Design the middle member of a two-axis joint that steers an underwater vehicle's propulsion pod. Datum: the joint's centre, forward positive.
- Vertical axis, to the fixed cone: two 4 mm journals, shoulders 28.85 mm from centre, in flanged bushes (5.5 mm outside, 4 mm long, flange 0.75 mm).
- Cross axis, to the pod: two M6 pivot screws, threaded from 21.25 to 27.75 mm out. The pod is 42 mm across here and swings 15°.
- Pitch stop: at 16° the pod's 48 mm flange lies flat on a plane at -4.5 mm.
- Yaw stop: at 16°, contact on the cone's face at +5 mm, 33 mm to the side. The cone's bore is 62 mm, with a 1 mm chamfer where it meets that face.
- Steering link: ball centre 24.5 mm to port, 18.5 mm forward, on an M3 screw, seat 3.5 mm below centre. Peak 188 N lengthwise with 114 N sideways, in the part's own directions.
- M3 bonding point to starboard.
- Sea water; ten a year.

Two axes must cross in a narrow annulus between a 42 mm pod and a 62 mm bore. I use a ring 57 mm across and 9 mm wide, with flats above and below for the bush flanges. Its bore is 47.2 mm, narrowed to 44 mm between straight cheeks. The cheeks are 6.5 mm thick, so 5.75 mm of each M6 thread engages.

Two lugs reach forward to the link and the bonding lead. The ball stands 5.75 mm off the lug's middle, so 188 N bends it by 1,080 N mm. With the side force, 14 mm ahead of the root, that makes about 130 MPa in a section of roughly 5.8 x 4.5 mm, half the yield of 6061-T6.

A step under each lug is the yaw stop. Its edge is 30.5 mm out, so for contact at 16° it lies at (5 + 30.5 sin 16°) / cos 16° = 13.9 mm. The flat aft face is the pitch stop.

The ring is milled from plate, its pivot holes bored in a jig so that the axes cross, and hard anodised against wear and sea water, except at the bonding point.

CAD program (build123d, mm):

```python
"""Gimbal ring. Swings about Z in the cone and carries the pod about X."""

from math import cos, radians, sin
from build123d import *

Y = Vector(0, 1, 0)
CONE_BAND_HALF = 5
STOP_SWING = 16
GIMBAL_OUT, GIMBAL_IN, GIMBAL_HALF, GIMBAL_CHEEK, GIMBAL_FLAT, STOP_X = 28.5, 23.6, 4.5, 22, 28, 30.5
PIVOT_BUSH_D = 5.5
LEVER_R, LEVER_Y, LUG_T = 24.5, 18.5, 4.5
COLLAR_HALF = 3.5
BALL_W = 7


def ray(angle):
    """The direction across the hull, from starboard over the top."""
    return Vector(cos(radians(angle)), 0, sin(radians(angle)))


def at(point, way):
    return Plane(origin=Vector(point), z_dir=Vector(way)).location


def radial(angle, r, y):
    return at(ray(angle) * r + Y * y, ray(angle))


def station(y):
    """A sketch plane across the hull: its x and y are X and Z, and it faces aft."""
    return Plane.XZ.offset(-y)


def half_section(points):
    with BuildSketch() as sketch:
        with BuildLine():
            Polyline(*points, close=True)
        make_face()
    return sketch.sketch


def turned_on_z(points):
    with BuildPart() as part:
        revolve(Plane.XZ * half_section(points), Axis.Z)
    return part.part


def plain_hole(d, depth, above=2):
    return turned_on_z([(0, above), (d / 2, above), (d / 2, -depth), (0, -depth)])


STOP = radians(STOP_SWING)
STOP_Y = (CONE_BAND_HALF + STOP_X * sin(STOP)) / cos(STOP)  # yaw stop: the step under a lug meets the cone's band


def gimbal_outline():
    with BuildSketch() as sketch:
        Circle(GIMBAL_OUT)
        Rectangle(2 * GIMBAL_OUT + 2, 2 * GIMBAL_FLAT, mode=Mode.INTERSECT)
    return sketch.sketch


def gimbal_bore():
    with BuildSketch() as sketch:
        Circle(GIMBAL_IN)
        Rectangle(2 * GIMBAL_CHEEK, 2 * GIMBAL_OUT, mode=Mode.INTERSECT)
        fillet(sketch.vertices().filter_by(lambda v: abs(abs(v.X) - GIMBAL_CHEEK) < 1e-6), 6)
    return sketch.sketch


def gimbal_lugs():
    with BuildSketch() as sketch:
        with Locations(*[(s * (GIMBAL_CHEEK + STOP_X) / 2, -BALL_W / 2) for s in (-1, 1)]):
            Rectangle(STOP_X - GIMBAL_CHEEK, LUG_T, align=(Align.CENTER, Align.MAX))
    return sketch.sketch


LUG_FRONT = LEVER_Y + COLLAR_HALF
LUG_HOLES = [Pos(s * LEVER_R, LEVER_Y, -BALL_W / 2) for s in (-1, 1)]  # the link's ball to port, a bonding lead to starboard

with BuildPart() as part:
    extrude(station(0) * gimbal_outline(), GIMBAL_HALF, both=True)
    extrude(station(0) * (gimbal_lugs() & gimbal_outline()), STOP_Y, dir=Y)
    extrude(station(STOP_Y) * gimbal_lugs(), LUG_FRONT - STOP_Y, dir=Y)
    extrude(station(0) * gimbal_bore(), LUG_FRONT, both=True, mode=Mode.SUBTRACT)
    with Locations(*[radial(a, GIMBAL_FLAT, 0) for a in (90, 270)]):
        add(plain_hole(PIVOT_BUSH_D, 6), mode=Mode.SUBTRACT)
    with Locations(*[radial(a, GIMBAL_OUT, 0) for a in (0, 180)]):
        add(plain_hole(6, 8), mode=Mode.SUBTRACT)
    with Locations(*LUG_HOLES):
        add(plain_hole(3, LUG_T + 1), mode=Mode.SUBTRACT)

result = part.part
```
